In a three-cell AA battery tray, two small conductors each join one cell's minus to the next cell's plus. Please design that conductor: 10,000 a year.

It lies flat against the tray's end wall. The two cells' axes are 15.5 mm apart and 7.15 mm above the tray's floor, and the side wall is 7.3 mm beyond the outer axis. On each axis a tubular rivet, 2 mm outside, clamps it to the wall. At one end the rivet also holds a conical spring whose base is 8.6 mm across; at the other its flange touches the cell. The next contact along the wall, at another voltage, starts 11 mm from the nearer axis.

It carries 2.5 A at most. Moisture from hands and the odd leaking cell must not spoil the contact.

A flat strip does the whole job, so it is pierced and blanked in one stroke from 0.3 mm brass, then nickel plated against tarnish.

It is 9 mm wide, to back the spring's 8.6 mm base all round, and 24.5 mm long, so each end reaches 4.5 mm past its axis. That leaves 2.65 mm to the floor, clear of any corner radius, and 6.5 mm to the next contact. The corners are rounded at 4 mm, so either end can go either way and nothing snags in the tray.

Two 2.1 mm holes, 15.5 mm apart, fit the rivets with 0.1 mm to spare. Current is no concern: 15.5 mm of a 2.7 mm² section is about 0.4 mΩ, which drops 1 mV at 2.5 A.

The model, in build123d:

```python
"""Link strip. Joins one cell's minus to the next one's plus."""

from build123d import *

CELL_ROOM = 14.7
DIVIDER_T = 0.8
CELL_PITCH = CELL_ROOM + DIVIDER_T
EYELET_HOLE = 2.1
STRIP_T = 0.3
STRIP_W = 9
STRIP_R = 4

with BuildPart() as strip:
    with BuildSketch():
        RectangleRounded(CELL_PITCH + STRIP_W, STRIP_W, STRIP_R)
        with GridLocations(CELL_PITCH, 0, 2, 1):
            Circle(EYELET_HOLE / 2, mode=Mode.SUBTRACT)
    extrude(amount=STRIP_T)

result = strip.part
```
